A robot's waist must turn a little past 180° each way and then be stopped. I want a loose pin that the turning frame pushes along a slot until it can go no further.

Heights are from the flat seat that the pin slides on, 202 mm from the waist's axis. A steel guide is screwed over it. Its slot is 18.4 mm wide and open at the top, 32 mm up. Below 8.2 mm the slot widens to 26.6 mm. The pin slides 27 mm each way and must not lift out. A polyurethane sleeve, bore 17.7 mm, is pressed on from above and sits between 33 and 47 mm. The frame's lug strikes it from 37 mm up. Nothing may stand higher than 55 mm.

The drive can stall against it with 4,900 N m. A crash at full speed may bend it, and then it is replaced. It is outdoors. 40 a year.

At 202 mm from the axis, 4,900 N m is 24 kN. It acts about 42 mm up, 10 mm above the guide's top. The slot leaves room for an 18 mm shank, whose section modulus is 573 mm³, so the bending stress is 24,300 × 10 / 573 = 420 MPa there, and some 20% more just inside the slot. Mild steel would yield at that. Tempered 42CrMo4 yields above 650 MPa, so a stall should leave the pin straight.

A foot 26 mm across and 8 mm thick runs in the wide part of the slot. It overlaps the guide by 3.8 mm on each side, which keeps the pin in, and gives it a broad base to slide on. The shank ends at 48 mm, 1 mm above the sleeve, with a 1 mm chamfer to start the sleeve on.

It is turned from bar in one piece. I black and oil it: paint would scrape off in the slot.

CAD program (FreeCAD, mm):

```python
"""Stop pin."""

import FreeCAD as App
import Part
from FreeCAD import Vector

STOP_D = 18
STOP_FOOT = (26, 8)
STOP_PIN = [(STOP_FOOT[0] / 2 - 0.5, 0), (STOP_FOOT[0] / 2, 0.5), (STOP_FOOT[0] / 2, STOP_FOOT[1]), (STOP_D / 2, STOP_FOOT[1]), (STOP_D / 2, 47), (STOP_D / 2 - 1, 48)], [(0, 0), (0, 48)]


def turned(profiles):
    outer, inner = profiles
    points = [Vector(r, 0, z) for r, z in outer + inner[::-1]]
    face = Part.Face(Part.makePolygon(points + points[:1]))
    return face.revolve(Vector(0, 0, 0), Vector(0, 0, 1), 360)


pin = turned(STOP_PIN)

result = pin
Part.show(result)
```
